At a robot's elbow, a driven shaft must turn the forearm. Two side plates make this connection; this task is the left one, 30 a year.

The origin is the elbow's axis, x runs along the forearm, and sideways distances count from the arm's middle plane. The forearm starts at x = 54 mm and spans y = 22 to 62 mm. Its side face is 21 mm out, with M4 threads at x = 64 and 92 mm, y = 30 and 54 mm. The upper arm's side reaches 20 mm out and must pass freely underneath. The shaft is 20 mm in diameter and ends 24 mm out; over its last 3 mm it has two flats, 13.96 mm apart and parallel to x.

The drive gives 22 N m, 32 N m at peak. Normally both plates share this, but play may put it all on yours.

The plate lies on the forearm's face and so clears the upper arm by 1 mm. It has a 23 mm radius round the shaft and a neck that climbs to the forearm's 40 mm depth, where four 4.5 mm holes take the M4 screws.

Torque enters through a pocket that fits the shaft's flats: 20.06 × 14 mm and 3.3 mm deep, so the shaft's end doesn't touch the bottom. In a 5 mm plate this leaves 1.7 mm of floor, which covers the shaft.

The flats settle the alloy. If this plate takes all 32 N m, the edge pressure is 32,000/(⅔ × 7.14² × 3) = 314 MPa. Aluminium 6061 would yield at about 275 MPa; 7075 holds about 500 MPa.

The outline is laser-cut, together with a 14 × 5 mm slot between the screws. Only the pocket is milled, with 2.6 mm corners for the cutter.

CAD program (CadQuery, mm):

```python
"""Left cheek."""

import math
import cadquery as cq

SHAFT_D = 20
ELBOW_OFFSET = 42
LINK_DEPTH = 40
FORE_HALF = 19
TRIM = 2
CLEARANCE = {2: 2.4, 2.5: 2.9, 3: 3.4, 4: 4.5, 5: 5.5, 6: 6.6, 8: 9}


def polar(r, angle, centre=(0, 0)):
    return centre[0] + r * math.cos(math.radians(angle)), centre[1] + r * math.sin(math.radians(angle))


CHEEK_SCREWS = [(x, ELBOW_OFFSET + s * 12) for x in (64, 92) for s in (1, -1)]


def tangent(point, centre, r, side):
    """Where a line from point touches the circle."""
    dx, dy = point[0] - centre[0], point[1] - centre[1]
    return polar(r, math.degrees(math.atan2(dy, dx) + side * math.acos(r / math.hypot(dx, dy))), centre)


HALF_DEPTH = LINK_DEPTH / 2
CHEEK = (FORE_HALF + TRIM, FORE_HALF + TRIM + 5)
ELBOW_FLATS = 14
FORE_LOW, FORE_HIGH, FORE_ROOT = ELBOW_OFFSET - HALF_DEPTH, ELBOW_OFFSET + HALF_DEPTH, 54

heel, crook = (FORE_ROOT - 4, FORE_HIGH), (FORE_ROOT + 10, FORE_LOW)
heel_touch, crook_touch = tangent(heel, (0, 0), 23, 1), tangent(crook, (0, 0), 23, -1)

shaft_pocket = (
    cq.Workplane("XY", origin=(0, 0, -CHEEK[0]))
    .box(SHAFT_D + 0.06, ELBOW_FLATS, 2 * 3.3)
    .edges("|Z")
    .fillet(2.6)
)

cheek = (
    cq.Workplane("XY", origin=(0, 0, -CHEEK[1]))
    .moveTo(*heel_touch)
    .lineTo(*heel)
    .lineTo(100, FORE_HIGH)
    .lineTo(100, FORE_LOW)
    .lineTo(*crook)
    .lineTo(*crook_touch)
    .threePointArc((-23, 0), heel_touch)
    .close()
    .extrude(CHEEK[1] - CHEEK[0])
    .faces(">Z")
    .workplane(origin=(0, 0, 0))
    .pushPoints(CHEEK_SCREWS)
    .hole(CLEARANCE[4])
    .pushPoints([(78, ELBOW_OFFSET)])
    .slot2D(14, 5, 90)
    .cutThruAll()
    .cut(shaft_pocket)
)

result = cheek
```
